Fitters lift the top off a control box to reach its wiring. The top, with its clear lid, weighs about 3 kg and has two handles. You are asked for the handle.

- It stands on an acrylic lid 5 mm thick, over two 4.5 mm holes 76 mm apart.
- M4 × 12 screws come up through these holes from below.
- It must give room for three fingers: at least 60 mm wide and 24 mm high inside.
- Allow 100 N of pull on one handle.
- It is seen by the public, handled with bare hands, and must not rust or flake.
- Two for each box, 60 a year.

A bare, polished metal suits hands and eyes without a coat that could flake, so the handle is 304 stainless rod, bent twice and drilled.

The rod is 8 mm thick. That leaves 2 mm of wall round an M4 thread in each end. Treated as a beam resting on its two feet, it sees 100 N × 76 mm / 4 = 1.9 N m, or 38 MPa.

The legs stand 76 mm apart to meet the lid's holes, which leaves 68 mm between them. The rod's centre line rises 30 mm, so the fingers have 26 mm under the grip. The bends have a 12 mm radius on the centre line, one and a half times the rod's diameter.

Each end is tapped 9 mm deep. An M4 × 12 screw through the 5 mm lid enters 7 mm, so it clamps the lid before it reaches the bottom of the thread.

The part in build123d (millimetres):

```python
"""Handle."""

import math
from build123d import *

HANDLE_SPAN = 76
HANDLE_H = 30
HANDLE_D = 8
HANDLE_R = 12
HANDLE_THREAD = 9
PITCH = {3: 0.5, 4: 0.7, 5: 0.8, 6: 1, 8: 1.25, 10: 1.5}
FLIP = Rot(180, 0, 0)


def tan(degrees):
    return math.tan(math.radians(degrees))


def half_section(points):
    """The sketch of a turned shape, from (diameter, z)."""
    with BuildSketch(Plane.XZ) as section:
        Polygon(*[(d / 2, z) for d, z in points], align=None)
    return section.sketch


def core(m):
    return round(m - PITCH[m] + 0.01, 1)


def blind_thread(m, deep):
    """A tapped hole down from z = 0, drilled three pitches deeper."""
    end = deep + 3 * PITCH[m]
    with BuildPart() as hole:
        revolve(half_section([(0, 0), (m, 0), (m, -deep), (core(m), -deep), (core(m), -end), (0, -end - core(m) / 2 / tan(70))]), Axis.Z)
    return hole.part


with BuildPart() as handle:
    with BuildLine(Plane.XZ):
        FilletPolyline((-HANDLE_SPAN / 2, 0), (-HANDLE_SPAN / 2, HANDLE_H), (HANDLE_SPAN / 2, HANDLE_H), (HANDLE_SPAN / 2, 0), radius=HANDLE_R)
    with BuildSketch():
        with Locations((-HANDLE_SPAN / 2, 0)):
            Circle(HANDLE_D / 2)
    sweep()
    with Locations(*[Pos(s * HANDLE_SPAN / 2, 0, 0) * FLIP for s in (-1, 1)]):
        add(blind_thread(4, HANDLE_THREAD), mode=Mode.SUBTRACT)

result = handle.part
```
